Main wheel hub for a 125 kg aircraft that lands on asphalt or grass. Datum: the tyre's mid-plane, positive outboard.

- Tubeless tyre 230 x 70; bead seat 100 mm across, from -25 to +25; the tyre needs 116 mm flanges. It goes on from inboard.
- The inboard flange is a loose 4 mm ring with a 54.4 mm bore, held at -25 by five M5 screws on a 74 mm circle. It has five 14 mm windows between them.
- Two bearings, 15 x 32 x 9, with outer faces at -49 and +29 and a 20 mm spacer tube between.
- Brake disc seated at -47, centred on the inboard bearing; four M4 screws on a 44 mm circle; 30 N m.
- Snap-in valve: 8.5 mm hole in a 4 mm wall, reached from outboard by a 21 mm air chuck.
- Landing load 1.9 kN.
- Wet grass, salt air. 24 a year.

Bearing seats and bead seat must run true to each other, so the hub is turned from 6061-T6, then milled, drilled and anodised. At 24 a year a casting would still need this machining.

The outboard flange is solid with the hub; the inboard side stays open for the tyre. A 12 mm web at that side joins rim and boss and takes the flange ring's five M5 threads, with windows that match the ring's. Outboard of the web the hub is hollow, between a 4 mm rim wall and a 40 mm boss. That leaves 26 mm for the air chuck.

Bearing centres are 69 mm apart. The outboard one takes 1.9 × 44.5 / 69 = 1.2 kN on landing. Each seat is 0.02 mm under the bearing's size, for a press fit. Both seats are masked for anodising: a 20 µm film would close them by another 0.02 mm and pinch the bearings.

Inboard, a 54 mm boss carries the disc's M4 threads; braking puts 30 / 0.022 / 4 = 340 N on each. The bearing stands 2 mm proud there to centre the disc.

The part in FreeCAD (millimetres):

```python
"""Main hub."""

import math

import FreeCAD as App
import Part
from FreeCAD import Vector

# the main wheel
WIDTH, BEAD, BEAD_WIDTH, FLANGE, BOSS, INBOARD, BOLTS = 70, 100, 50, 116, 54, 49, 74
FLANGE_T, HUB_WEB, HUB_RIM, HUB_WINDOW, HUB_BORE = 4, 12, 4, 14, 25
VALVE_D = 8.5
VALVE_Z = 2
HUB_BOSS = 40
SEAT_GRIP = 0.02
WHEEL_BEARING = (15, 32, 9, 20.4)
DISC_SEAT = 2
DISC_BOLTS = 44
PITCH = {2: 0.4, 3: 0.5, 4: 0.7, 5: 0.8, 6: 1, 8: 1.25, 12: 1.75}
X = Vector(1, 0, 0)
Z = Vector(0, 0, 1)


def sin(degrees):
    return math.sin(math.radians(degrees))


def cos(degrees):
    return math.cos(math.radians(degrees))


def circle_of(d, count, start=0):
    return [(d / 2 * cos(start + 360 * k / count), d / 2 * sin(start + 360 * k / count)) for k in range(count)]


def turned(profile):
    """Revolves a list of (radius, z) about z."""
    points = [Vector(r, 0, z) for r, z in profile]
    face = Part.Face(Part.makePolygon(points + points[:1]))
    return face.revolve(Vector(0, 0, 0), Z, 360)


def drill(at, way, d, depth, blind=False):
    """The tools for one bore; a blind one is tapped, and its core runs on to a drill point."""
    tools = [Part.makeCylinder(d / 2, depth, at, way)]
    if blind:
        core, beyond = d - PITCH[d], 3 * PITCH[d]
        tools.append(Part.makeCylinder(core / 2, depth + beyond, at, way))
        tools.append(Part.makeCone(core / 2, 0, 0.3 * core, at + way * (depth + beyond), way))
    return tools


def hub_ends():
    """z of the outer faces of the wheel's two bearings; z points outboard from the middle of the tyre."""
    return -INBOARD, BEAD_WIDTH / 2 + FLANGE_T


def hub_bores():
    web = -BEAD_WIDTH / 2
    bores = []
    for x, y in circle_of(BOLTS, 5):
        bores += drill(Vector(x, y, web), Z, 5, HUB_WEB)
    for x, y in circle_of(BOLTS, 5, 36):
        bores += drill(Vector(x, y, web), Z, HUB_WINDOW, HUB_WEB)
    bores += drill(Vector(-BEAD / 2, 0, VALVE_Z), X, VALVE_D, HUB_RIM + 1)
    for x, y in circle_of(DISC_BOLTS, 4, 45):
        bores += drill(Vector(x, y, DISC_SEAT - INBOARD), Z, 4, 10, blind=True)
    return bores


def hub_profiles():
    """The outside and the bore, as (radius, z) from the inboard face to the outboard one."""
    inner, outer = hub_ends()
    half, seat, width = BEAD_WIDTH / 2, (WHEEL_BEARING[1] - SEAT_GRIP) / 2, WHEEL_BEARING[2]
    face, boss, bead, flange = inner + DISC_SEAT, BOSS / 2, BEAD / 2, FLANGE / 2
    outside = [
        (boss - 0.5, face), (boss, face + 0.5), (boss, -half),
        (bead - 1, -half), (bead, 1 - half), (bead, half),
        (flange, half), (flange, outer - 1), (flange - 1, outer),
    ]
    bore = [
        (seat + 0.5, face), (seat, face + 0.5), (seat, inner + width),
        (HUB_BORE / 2, inner + width), (HUB_BORE / 2, outer - width),
        (seat, outer - width), (seat, outer - 0.5), (seat + 0.5, outer),
    ]
    return outside, bore


outside, bore = hub_profiles()
hub = turned(outside + bore[::-1])

floor = Vector(0, 0, HUB_WEB - BEAD_WIDTH / 2)
pocket = Part.makeCylinder(BEAD / 2 - HUB_RIM, WIDTH, floor)
pocket = pocket.cut(Part.makeCylinder(HUB_BOSS / 2, WIDTH, floor))
hub = hub.cut(pocket)

for tool in hub_bores():
    hub = hub.cut(tool)

result = hub.removeSplitter()
Part.show(result)
```
